Inside a robot's hollow lower arm run a power and a signal bundle. They are to be clamped on the bench and then let down into the arm together, because nobody can work a clamp's screws in there. Please design what carries the clamps.

Datum is the lower clamp's centre; the upper one is 305 mm above it. Each clamp has a foot of 54 × 26 mm, lying across the arm, and two M6 × 35 screws 40 mm apart, of which 6 mm stands out of the foot. The carrier lies flat on the arm's inner wall. Two M6 × 12 screws come through that wall from outside, on the centre line at 45 and 260 mm, and also stand 6 mm proud.

The arm swings 70° either way all day. Loads are only the cables' weight and pull. Some oil mist. 1,500 a year.

A flat strip does all of this, so it is laser cut from S235, drilled and tapped in a jig, and zinc plated. No bend is needed.

The thickness follows from the screws. All of them enter by 6 mm, and 8 mm of plate gives that full engagement without a clamp screw's end touching the arm's wall. Loose nuts, which could fall into the arm, are avoided.

At 56 mm the strip is just wider than a clamp's foot. It is 333 mm long and ends 14 mm beyond each clamp's centre, so both feet are fully backed. The two fixing threads lie between the clamps, where the screws from outside find them after the strip has been lowered.

The model, in CadQuery:

```python
"""Cable rail.

The origin is on the axis about which the arm swings, midway between the arm's sides; +Z runs up the arm.
The lower clamp's foot, the brief's datum, is centred at (-8, 121, 255), and the arm's wall lies behind the rail at y = 129.
"""

import cadquery as cq

ARM_SIDE = 142
ARM_WALL = 13
RAIL_X, RAIL_Z, RAIL_T = -8, (255, 560), 8  # the cable rail inside
CLAMP_APART = 40  # its two screws

RAIL_Y = ARM_SIDE - ARM_WALL
RAIL_TAPS = [(RAIL_X, z) for z in (RAIL_Z[0] + 45, RAIL_Z[1] - 45)]
CLAMP_TAPS = [(RAIL_X + side * CLAMP_APART / 2, z) for z in RAIL_Z for side in (-1, 1)]

result = (
    cq.Workplane("XZ", origin=(0, RAIL_Y, 0))
    .moveTo(RAIL_X, (RAIL_Z[0] + RAIL_Z[1]) / 2)
    .rect(56, RAIL_Z[1] - RAIL_Z[0] + 28)
    .extrude(RAIL_T)
    .edges("|Y")
    .fillet(6)
    .pushPoints(CLAMP_TAPS + RAIL_TAPS)
    .circle(6 / 2)
    .cutBlind(RAIL_T)
)
```
